In a vacuum oven a sheet partition parts the hot, lagged chamber from the electrics. The chamber slides in from the rear with its pipes and leads attached, through slots that run to the partition's rear edge. A cover must then shut these slots.

Positions: distance forward of the rear edge, height above the housing's base.
- Pipes: 12.7 at (94, 116), 6.35 at (94, 349) and (94, 383). Their slots are 5.5 wider than the pipes.
- Probe grommet, 30 across, at (94, 273).
- Lead slot, 12 wide, at height 86, running forward to a grommet 24 across at 226.
- M4 threads in the partition: (203, 101), (121, 101), (36, 146), (36, 366).
- A cable-tie mount, 19 × 19, sticks on at (181, 98).
- The cover must come off with the pipes in place, so that the chamber can be drawn out.
- 600 a year.

The pipes can't be threaded through closed holes, so the cover has forks. It slides forward from the rear edge, and four slots in its front edge pass over the three pipes and the probe's grommet. Each pipe slot is 1.5 wider than its pipe. That cuts the gap at the pipe's side from 2.75 to 0.75, so little hot air reaches the electrics. The slot for the 30 mm grommet is 31.5.

The main plate is 108 × 328 and overlaps every pipe slot. From its foot an arm 35 high runs 105 forward over the lead slot. It ends 1 short of the lead grommet's collar, and has room for two of the screws with the tie mount between them.

The part is flat, laser-cut from 1.21 mm galvanised steel. It lies inside a dry housing out of sight, so the zinc is protection enough without paint. Holes of 5 for the M4 screws let the forks settle round the pipes before tightening.

The part in CadQuery (millimetres):

```python
"""Slot cover.

The machine's y runs to the rear, with the partition's rear edge at 526; its z runs up from the floor, with the housing's base at 684.
The solid's x and y follow them, from an origin on the pipes' line, 94 forward of the rear edge and 263 above the base. Its face z = 0 lies on the partition.
"""

import cadquery as cq

T_CASE = 1.21
T_BEAM = 1.9
HEIGHT = 1110
CASTOR_HEIGHT = 100
CABINET_HEIGHT = 584
DECK = CASTOR_HEIGHT + CABINET_HEIGHT
TOP = CASTOR_HEIGHT + HEIGHT
AXIS_Z = (DECK + TOP) / 2
COVER_HOLE = 5
PROBE_HOLE = 26
PARTITION_END = 526
MAIN_TUBE = 12.7
SMALL_TUBE = 6.35
SHELF_ZS = (824, 969)
PORT_Y = 432
PROBE_DIAMETER = 4
PROBE_GAP = 8  # between the probe and the chamber's upper shelf, from which the probe's height is reckoned
PROBE_Z = SHELF_ZS[1] - T_BEAM - PROBE_GAP - PROBE_DIAMETER / 2
GAUGE_Z = 1067
VENT_Z = 1033
VALVE_Z = 800
PIPES = [(VALVE_Z, MAIN_TUBE), (VENT_Z, SMALL_TUBE), (GAUGE_Z, SMALL_TUBE)]
PARTITION_PLAY, SLOT_COVER_PLAY = 5.5, 1.5  # of a pipe in the partition's slot and in its cover's
SLOT_COVER_FRONT, SLOT_COVER_ZS, SLOT_COVER_ARM = 418, (757, 1085), (313, 792)  # y, z of the tip of the arm that covers the leads' slot
SLOT_COVER_SCREWS = [(323, 785), (405, 785), (490, 830), (490, 1050)]  # y, z


(low, high), (tip, arm), front = SLOT_COVER_ZS, SLOT_COVER_ARM, SLOT_COVER_FRONT
face = cq.Workplane("XY", origin=(-PORT_Y, -AXIS_Z, 0))  # it is drawn by the machine's y and z
cover = (
    face.polyline([(tip, low), (PARTITION_END, low), (PARTITION_END, high), (front, high), (front, arm), (tip, arm)])
    .close()
    .extrude(-T_CASE)
)
for z, width in [*((z, tube + SLOT_COVER_PLAY) for z, tube in PIPES), (PROBE_Z, PROBE_HOLE + PARTITION_PLAY)]:
    slot = (
        face.center(front, z)
        .rect(2 * (PORT_Y - front) + width, width)
        .extrude(-T_CASE)
        .edges("|Z")
        .fillet(width / 2 - 1)
    )
    cover = cover.cut(slot)

nose = cover.edges("|Z and <X")
rear = cover.edges("|Z and >X")
forks = cover.edges("|Z").edges(
    cq.selectors.BoxSelector(
        (front - PORT_Y - 1, VALVE_Z - AXIS_Z, -T_CASE),
        (front - PORT_Y + 1, high - AXIS_Z + 1, 0),
    )
)
cover = cover.newObject(nose.vals() + rear.vals() + forks.vals()).fillet(2)
cover = cover.cut(face.pushPoints(SLOT_COVER_SCREWS).circle(COVER_HOLE / 2).extrude(-T_CASE))

result = cover
```
